At the rear of a built-in forearm motor, cables enter a turning tube, and the motor's own plugs need a home. One part must hold both the tube's guide bush and the sockets.

- Datum: motor axis, x down, y left; rear face of the motor housing, 53 mm across.
- Housing threads: three M2.5 on a 48.5 mm circle at 165°, 240° and 315°, counted from x towards y.
- Guide bush: pressed in, 25.08 mm across.
- Socket block: glued on, covering x = 15.5 to 28.5 mm, y = ±8.5 mm.
- A neighbouring reducer's seat begins at y = 15.5 mm.
- One screw also holds an earth terminal, so the part must conduct.
- Loads are those of plugging by hand.

A flat disc covers all of this, so I cut it by laser from 2 mm galvanised steel, which also carries the earth connection.

It is 55 mm across, 1 mm beyond the housing all round, which gives the socket block nearly its whole face to stick to. On the left it is cut straight at y = 14.5 mm and so passes the reducer's seat by 1 mm. The three screws all lie clear of that cut.

The hole for the bush is bored to 25 mm after cutting, because a laser edge is too rough and uncertain for a press fit with 0.08 mm of interference. A small chamfer on the motor's side leads the bush in. The screw holes are 2.9 mm and stay as the laser leaves them.

The part in CadQuery (millimetres):

```python
"""A4 socket plate.

X points down, Y to the left and Z forward, into the motor. The housing's rear face, on which the plate lies, is at z = -70.5.
"""

import math
import cadquery as cq

SHEET = 2
LEAD = 0.5  # lead-in chamfer
CLEAR = {2.5: 2.9, 3: 3.4, 4: 4.5, 5: 5.5, 10: 11}
A4_TAIL = 53
A4_TAIL_PCD = 48.5
A4_TAIL_SCREWS = (165, 240, 315)
A4_GUIDE = 25
A4_END = -70.5


def circle(pcd, angles):
    """Points of a bolt circle."""
    return [(pcd / 2 * math.cos(math.radians(a)), pcd / 2 * math.sin(math.radians(a))) for a in angles]


def socket_plate():
    """Carries the A4 sockets and the guide bush; it is cut away on the side of the A3 reducer"""
    z = A4_END - SHEET
    cutaway = cq.Workplane("XY", origin=(0, A4_GUIDE / 2 + 2, z)).box(60, 20, SHEET, centered=(True, False, False))
    return (
        cq.Workplane("XY", origin=(0, 0, z))
        .circle(A4_TAIL / 2 + 1)
        .circle(A4_GUIDE / 2)
        .pushPoints(circle(A4_TAIL_PCD, A4_TAIL_SCREWS))
        .circle(CLEAR[2.5] / 2)
        .extrude(SHEET)
        .cut(cutaway)
        .faces(">Z")
        .edges(cq.selectors.RadiusNthSelector(1))
        .chamfer(LEAD)
    )


result = socket_plate()
```
